Please design a small block that grips two parallel axles and lets a third pass between them at right angles. Four sit in the weapon's hub; the fifth is the top bearing of the weapon's shaft.

Take the first gripped axle as the datum. The second is parallel to it, 16 mm away. Both are crosses 4.78 mm across with 1.84 mm arms, pushed in by hand. Midway, at 8 mm, an axle of the same section passes upright. In the bearing it turns at 630 rpm with up to 20 N of side load. It hangs by a stop 5.9 mm in diameter and 0.9 mm high, which must sink into the block's top to the grid plane; in the hub the stop is 6.1 mm.

Neighbours lie 4.0 mm from the centre on all four long sides. Dry indoor use. 25,000 a year.

The block is 7.8 mm square in section and about 24 mm long, so it clears its neighbours by 0.1 mm a side. Both ends are rounded about the gripped axles.

The end holes are crosses. One pair of tips is 4.70 mm apart and grips, while the other, at 4.82 mm, is free, which keeps the push within a hand's strength.

The middle hole is round, 4.9 mm, so the upright axle turns with 0.12 mm of play. Its 6.2 x 0.8 mm recess takes either stop. Between the recesses about 6.2 mm of bore carries the shaft. The shaft is a cross, so at worst the tip of one arm takes the load: 20 N / (1.84 x 6.2) = 1.8 MPa at 0.16 m/s, or 0.28 MPa m/s. Dry, unfilled acetal and nylon stand only about 0.1 MPa m/s, and plain ABS is no better, so I do not accept ABS for the bearing. Before the block is made, its material must change to nylon 66 with 20% PTFE, rated at about 0.5 MPa m/s against steel, and the mould must be cut for that material's shrinkage. That rating does not carry over to the acetal axle, which leads away far less heat than steel, and the PTFE also weakens the grip of the end holes. Wear against the acetal axle, at 20 N and 630 rpm, and the grip are still to be tested, on sample blocks before the mould is cut.

The mould parts at half height, and two slides form the cross holes.

The model, in build123d:

```python
"""Centre cross block."""

import math
from functools import cache
from build123d import *

PITCH = 8.0
BEAM_W = 7.4
BEAM_H = 7.8
HOLE, RECESS, RECESS_DEEP = 4.9, 6.2, 0.8  # round hole, and the recess at each of its mouths
CROSS = 4.82
CROSS_ARM = 1.86
CROSS_GRIP = 4.7  # across the one pair of a cross hole's tips that grips
SEAT = (PITCH - BEAM_H) / 2 + RECESS_DEEP  # from a grid plane to the floor of a recess
POCKET_W, POCKET_SIDE, POCKET_DEEP = 2.0, 2.6, 2.6  # the two small pockets between neighbouring holes
DRAFT = 0.6
SLOPE = math.tan(math.radians(DRAFT))
SIDES, SIDE = 16, 4 * PITCH
BEND = 360 / SIDES
APOTHEM = SIDE / 2 / math.tan(math.radians(BEND / 2))
SPOKE_SET = APOTHEM - 10 * PITCH  # brings the spoke holes back onto the grid
RIM_WEB = -2.0
ARM_PIVOT = (96.0, -33.0)
FORK_ARMS, FORK_BASE = (-3, 2), 2
XL_LENGTH = 48.0
CASE_LUGS = (-20.0, 28.0)
Z = Vector(0, 0, 1)
ALONG = {"x": (0, 90, 0), "y": (-90, 0, 0), "z": (0, 0, 0)}  # turns a feature's own Z onto that axis


def polar(r, angle):
    return r * math.cos(math.radians(angle)), r * math.sin(math.radians(angle))


def row(pattern, start=(0, 0), step=(1, 0)):
    return [("round" if sign in "o-" else "cross", ((start[0] + n * step[0]) * PITCH, (start[1] + n * step[1]) * PITCH, 0), "z" if sign in "o+" else "y")
            for n, sign in enumerate(pattern) if sign != " "]


def frame_holes(wide, long):
    a, b = long // 2, wide // 2
    holes = [hole for side in (-b, b) for hole in row("o-" * a + "o", (-a, side))]
    return holes + [("round", (end * PITCH, n * PITCH, 0), "x" if (n + b) % 2 else "z") for end in (-a, a) for n in range(1 - b, b)]


BARS = {"beam_1": "o", "beam_2": "oo", "keyed_beam_2": "+o", "beam_3": "ooo", "beam_5": "o" * 5, "beam_9": "o" * 9, "beam_11": "o" * 11,
        "alternating_9": "o-" * 4 + "o", "alternating_15": "o-" * 7 + "o", "skid_arm": "---" + "o-" * 5 + "ooo",
        "cross_block": "ox", "long_cross_block": "o-x", "centre_cross_block": "xox", "thin_beam": "+ooo+"}
FRAMES = {"frame_5x7": (5, 7), "frame_7x11": (7, 11), "frame_7x15": (7, 15)}
HOLES = {
    **{name: row(pattern) for name, pattern in BARS.items()},
    **{name: frame_holes(*size) for name, size in FRAMES.items()},
    "h_beam": row("ooo", (-2, -1), (0, 1)) + row("---", (-1, 0)) + row("ooo", (2, -1), (0, 1)),
    "hoop_tie": row("ooo", (-2, -1), (0, 1)) + row("---", (-1, 0)) + row("o", (2, 1)),
    "wall_end_beam": row("ooo+"),
    "l_beam": row("ooooo") + row("oo", (0, 1), (0, 1)),
    "keel_beam": row("oooo") + row("oo", (0, 1), (0, 1)),
    "gusset": row("+oooo") + row("o", (0, 1)),
    "lid_arm": row("o" * 8, (3, -1)) + [("cross", (*ARM_PIVOT, 0), "z")],
    "triangle": row("+o o+", (-2, 0)) + row("ooo", (0, SPOKE_SET / PITCH), (0, 1)),
    "tooth_plate": row("+ooo+") + row("o+", (0, 1), (0, 1)),
    "pin_block": row("o-o", (-1, 0)),
    "eye_pin": row("o"),
    "keyed_eye_pin": row("+"),
    "hub": row("+") + [("round", (*polar(PITCH, a), 0), "z") for a in range(0, 360, 120)],
    "pulley": row("+") + [("round", (*polar(PITCH, a), 0), "z") for a in range(0, 360, 60)],
    "rim": [("cross", (0, 0, RIM_WEB), "z")] + [("round", (*polar(PITCH, a), RIM_WEB), "z") for a in range(0, 360, 120)],
    "panel": [("round", (x * PITCH, y * PITCH, 0), axis) for xs, ys, axis in (((-4, 4), (-1, 1), "z"), (range(-3, 4), (-1, 1), "y"), ((-5, 5), (-1, 0, 1), "x")) for x in xs for y in ys],
    "right_fairing": row("-" * 7, (3, 5)) + [("round", (11 * PITCH, 5 * PITCH, 0), "x")],
    "left_fairing": row("-" * 7, (3, -5)) + [("round", (11 * PITCH, -5 * PITCH, 0), "x")],
    "tooth": [("cross", (x, 0, z), "z") for x in (-PITCH, 0) for z in (-0.75 * PITCH, 0.75 * PITCH)],
    "connector": row("o") + [("cross", (*polar(PITCH, a), 0), polar(1, a) + (0,)) for a in (0, 180 - BEND)],
    "bracket": [("cross", (x * PITCH, s * y * PITCH, z * PITCH), "y") for s in (-1, 1) for x, y, z in ((-4, 2, 1), (-4, 2, 3), (-6, 2, 1), (-6, 1, 0))] + [("cross", (2 * PITCH, 0, 2), "z")],
    "fork": [("round", (FORK_BASE * PITCH, j * PITCH, 0), "z") for j in (-2, -1, 1)] + [("round", (PITCH, j * PITCH, 0), "z") for j in FORK_ARMS]
    + [("round", (FORK_BASE * PITCH, j * PITCH, -PITCH), "x") for j in FORK_ARMS],
    "l_case": [("cross", (2 * PITCH, y * PITCH, -z * PITCH), "x") for y in (-1, 1) for z in (1.5, 2.5, 3.5, 4.5, 5.5, 6.5)],
    "xl_cap": [("round", (s * 2 * PITCH, 0, -PITCH / 2), "x") for s in (-1, 1)],
    "xl_case": [("round", (s * 2 * PITCH, 0, PITCH / 2 - XL_LENGTH), "x") for s in (-1, 1)],
    "battery_tray": [("cross", (s * 2 * PITCH, y, 0), "x") for s in (-1, 1) for y in CASE_LUGS],
    **{name: [("cross", (0, 0, -PITCH / 2), "z")] for name in ("l_output", "xl_output")},
    **{name: [("cross", (0, 0, PITCH + 1), "z")] for name in ("bevel_12", "bevel_20")},
    **{name: row("+") for name in ("bush", "half_bush", "ball", "gear_8", "gear_12", "gear_16", "gear_20", "gear_24")},
}


def turned(points):
    with BuildPart() as solid:
        with BuildSketch(Plane.XZ):
            Polygon(*points, align=None)
        revolve(axis=Axis.Z)
    return solid.part


def both_ends(half):
    """A profile (r, z) and its mirror image below z = 0."""
    return half + [(r, -z) for r, z in reversed(half) if z]


@cache
def round_hole(high=BEAM_H):
    floor, mouth = high / 2 * PITCH / BEAM_H - SEAT, high / 2 + 0.02
    return turned(both_ends([(HOLE / 2, 0), (HOLE / 2 + floor * SLOPE, floor), (RECESS / 2 - 0.02, floor), (RECESS / 2, mouth), (0, mouth)]))


@cache
def cross(d, arm):
    with BuildSketch() as section:
        Rectangle(d + 1, arm)
        Rectangle(arm, d + 1)
        Circle(d / 2, mode=Mode.INTERSECT)
    return section.sketch


@cache
def cross_seat(wider=0):
    """The section of a cross hole. Its flanks carry the torque; only the tips on y grip, so that the hub springs oval over the axle."""
    with BuildSketch() as section:
        Circle((CROSS + wider) / 2)
        Rectangle(PITCH, CROSS_ARM + wider, mode=Mode.INTERSECT)
        add(cross(CROSS_GRIP + wider, CROSS_ARM + wider))
    return section.sketch


@cache
def cross_hole(high=BEAM_H):
    """Opens from its waist to both mouths."""
    half = high / 2 + 0.02
    with BuildPart() as tool:
        extrude(Plane.XY.offset(half) * cross_seat(2 * half * SLOPE), half, dir=-Z, taper=DRAFT)
        mirror(about=Plane.XY)
    return tool.part


@cache
def pockets():
    with BuildPart() as tool:
        with BuildSketch(Plane.XY.offset(BEAM_H / 2)):
            Polygon((-POCKET_W / 2, POCKET_SIDE), (0, 0.6), (POCKET_W / 2, POCKET_SIDE), align=None)
            mirror(about=Plane.XZ)
        extrude(amount=-POCKET_DEEP, taper=1)
        mirror(about=Plane.XY)
    return tool.part


def drill(holes, high=BEAM_H):
    for kind, tool in (("round", round_hole(high)), ("cross", cross_hole(high))):
        if places := [Location(at, ALONG[axis]) for k, at, axis in holes if k == kind]:
            with Locations(*places):
                add(tool, mode=Mode.SUBTRACT)


def lighten(holes):
    """Pockets between neighbouring upright holes."""
    upright = [Vector(at) for kind, at, axis in holes if axis == "z"]
    if between := [Location((a + b) / 2, (0, 0, 90 * (abs(a.Y - b.Y) > 1))) for n, a in enumerate(upright) for b in upright[:n] if abs((a - b).length - PITCH) < 0.01]:
        with Locations(*between):
            add(pockets(), mode=Mode.SUBTRACT)


def link(a, b, width=BEAM_W):
    """A round-ended strip from a to b, in a sketch."""
    with Locations(((a[0] + b[0]) / 2, (a[1] + b[1]) / 2)):
        SlotCenterToCenter(math.dist(a, b), width, rotation=math.degrees(math.atan2(b[1] - a[1], b[0] - a[0])))


name = "centre_cross_block"

pattern, holes = BARS[name], HOLES[name]
span = (len(pattern) - 1) * PITCH
width = BEAM_H if set(pattern) & set("-x") else BEAM_W
side_ends = [(x, way) for x, way, sign in ((0, -1, pattern[0]), (span, 1, pattern[-1])) if sign in "-x"]
with BuildPart() as beam:
    with BuildSketch():
        link((0, 0), (span, 0), width) if span else Circle(width / 2)
        for x, way in side_ends:
            with Locations((x, 0)):
                Rectangle(PITCH, width)
    extrude(amount=BEAM_H / 2, both=True, taper=DRAFT)
    if side_ends:
        with BuildSketch(Plane.XZ):
            link((0.05, 0), (span - 0.05, 0), BEAM_H + 0.05)
        extrude(amount=PITCH, both=True, mode=Mode.INTERSECT)
    drill(holes)
    lighten(holes)

result = beam.part
```
